The last gear of a toy robot's gearmotor also carries the road wheel.

Datum: underside of the teeth, z toward the wheel.

- Driven by a 10-tooth pinion, module 0.6, 20 degrees, shifted +0.4, at 10.5 mm centres, with teeth up to z = 3.95.
- Inner support: a fixed 2 mm steel pin on the axis, ending at z = 4.6.
- Outer support: a bronze sleeve, bore 6, from z = 4.3 to 6.3. The housing's thrust face is also at z = 4.3.
- Below, a 3.8 mm collar of another gear ends at z = -0.05.
- The wheel's socket, 6.1 mm round with flats 5.0 apart, runs from z = 7.6 to 12.8. An ST2.2 screw holds the wheel on, its tip at z = 6.3.
- Tips within 8.5 mm of the axis.
- Torque with the wheel held: 0.206 N m. Side load at the tyre: 35 N at z = 14.3.
- Greased; 125 rpm; 60,000 a year.

Gear, journal and wheel seat are one moulding, so no joint between them has to pass the torque. At 10.5 mm centres and module 0.6 the wheel has 35 - 10 = 25 teeth. A held wheel loads them with 0.206 N m / 7.5 mm = 27.5 N, the highest tooth force in the train, so I use glass-filled nylon and a 4.2 mm face.

The journal is 5.92 mm, which leaves 0.08 mm in the sleeve. From z = 7.3 the stub has two flats 4.8 mm apart, drafted 0.7 degrees and chamfered at the tip to enter the wheel. The side load bends it there with 35 × 7 = 245 N mm on about 17 mm³, or 14 MPa.

The pin's blind bore ends at z = 4.8 and the screw's 1.75 mm pilot at 5.6, so 0.8 mm of material parts them. A ring 2.4 mm deep is cored out under the gear to even the walls. It leaves a 4.8 mm hub for the collar below to run on.

The part in CadQuery (millimetres):

```python
"""Output gear. Runs on its pin and in the cover's bush; the stub's flats drive the wheel.

Drawn at its height in the gearmotor: the underside of the teeth, z = 0 in the brief, is at z = 31.7 here.
"""

import math
import cadquery as cq

DRAFT = 0.7  # degrees, on the stub beyond the journal
LEAD_IN = 0.3
TAPPING_PILOT = 1.75
STAGES = ((0.3, 10, 48), (0.5, 11, 31), (0.5, 10, 32), (0.6, 10, 25))  # module, pinion, wheel
FIRST_CENTRES, CENTRES = [module * (pinion + wheel) / 2 for module, pinion, wheel in STAGES[:2]]
OUTPUT_X = -9
MIDDLE_X = OUTPUT_X + CENTRES
CAN_X = MIDDLE_X + FIRST_CENTRES
SHAFT_X = (CAN_X, MIDDLE_X, OUTPUT_X, MIDDLE_X, OUTPUT_X)  # rotor, three compound gears, output
FIRST_LEVEL, FACE_WIDTHS, WHEEL_GAP = 24.1, (1.3, 1.3, 2.9, 4.2), 0.7  # the gap is more than end float and rocking together
LEVELS = [(low, low + width) for k, width in enumerate(FACE_WIDTHS) for low in [FIRST_LEVEL + sum(FACE_WIDTHS[:k]) + k * WHEEL_GAP]]  # the faces of each stage's wheel
PRESSURE_ANGLE = 20
SHIFT, PINION_ADDENDUM, ROOT_ROUND, BACKLASH = 0.4, 0.95, 0.55, 0.14  # in modules
PIN_L = 20
PIN_BORE = 2.08
PIN_END_PLAY = 0.2
PIN_Z = {OUTPUT_X: 16.3, MIDDLE_X: 17}
CORING_D, CORING_DEEP = (4.8, 10.6), 2.4  # under the output gear
BUSH_BORE = 6
STUB_D, JOURNAL_TOP, STUB_TOP = BUSH_BORE - 0.08, 39, 44.5  # round in the bush, with two flats beyond it
STUB_FLATS, STUB_PILOT_DEPTH = 4.8, 7.2


def at_z(z):
    return cq.Workplane("XY", origin=(0, 0, z))


def root_radius(stage, pinion):
    module, count = STAGES[stage][0], STAGES[stage][1 if pinion else 2]
    return module * (count / 2 + (SHIFT if pinion else -SHIFT) - 1.25)


def teeth(stage, pinion, z):
    """Involute outline, with fully round roots, of a stage's pinion (a tooth toward its mate) or wheel (a gap toward it)."""
    module, count = STAGES[stage][0], STAGES[stage][1 if pinion else 2]
    shift, alpha = SHIFT if pinion else -SHIFT, math.radians(PRESSURE_ANGLE)
    pitch_r = module * count / 2
    base_r, root_r = pitch_r * math.cos(alpha), root_radius(stage, pinion)
    tip_r = pitch_r + module * (shift + (PINION_ADDENDUM if pinion else 1))
    thick = module * (math.pi / 2 + 2 * shift * math.tan(alpha) - BACKLASH / 2)
    involute = lambda a: math.tan(a) - a
    half = lambda r: thick / (2 * pitch_r) + involute(alpha) - involute(math.acos(min(base_r / r, 1)))
    foot_r = root_r + module * ROOT_ROUND
    start_r, step = max(base_r, foot_r), 2 * math.pi / count
    toward = math.pi if (SHAFT_X[stage + 1] < SHAFT_X[stage]) == pinion else 0
    polar = lambda r, a: (r * math.cos(a), r * math.sin(a))
    first = toward + step * (0 if pinion else 0.5)
    outline = at_z(z).moveTo(*polar(foot_r, first - half(foot_r)))
    for k in range(count):
        middle = first + step * k
        spot = lambda r, way, a=middle: polar(r, a + way * half(r))
        if start_r > foot_r:
            outline = outline.lineTo(*spot(start_r, -1))
        outline = (
            outline.threePointArc(spot((start_r + tip_r) / 2, -1), spot(tip_r, -1))
            .lineTo(*spot(tip_r, 1))
            .threePointArc(spot((start_r + tip_r) / 2, 1), spot(start_r, 1))
        )
        if start_r > foot_r:
            outline = outline.lineTo(*spot(foot_r, 1))
        outline = outline.threePointArc(polar(root_r, middle + step / 2), spot(foot_r, -1, middle + step))
    return outline.close()


def stub_outline(z):
    r, y = STUB_D / 2, STUB_FLATS / 2
    x = math.sqrt(r**2 - y**2)
    return (
        at_z(z)
        .moveTo(x, -y)
        .threePointArc((r, 0), (x, y))
        .lineTo(-x, y)
        .threePointArc((-r, 0), (-x, -y))
        .close()
    )


low, high = LEVELS[3]
journal = at_z(high).circle(STUB_D / 2).extrude(JOURNAL_TOP - high)
stub = (
    stub_outline(JOURNAL_TOP)
    .extrude(STUB_TOP - JOURNAL_TOP, taper=DRAFT)
    .faces(">Z")
    .edges()
    .chamfer(LEAD_IN)
)
pilot = at_z(STUB_TOP).circle(TAPPING_PILOT / 2).extrude(-STUB_PILOT_DEPTH)
pin_bore = at_z(low).circle(PIN_BORE / 2).extrude(PIN_Z[OUTPUT_X] + PIN_L + PIN_END_PLAY - low)
coring = at_z(low).circle(CORING_D[1] / 2).circle(CORING_D[0] / 2).extrude(CORING_DEEP)

result = (
    teeth(3, False, low)
    .extrude(high - low)
    .union(journal)
    .union(stub)
    .cut(pilot)
    .cut(pin_bore)
    .cut(coring)
)
```
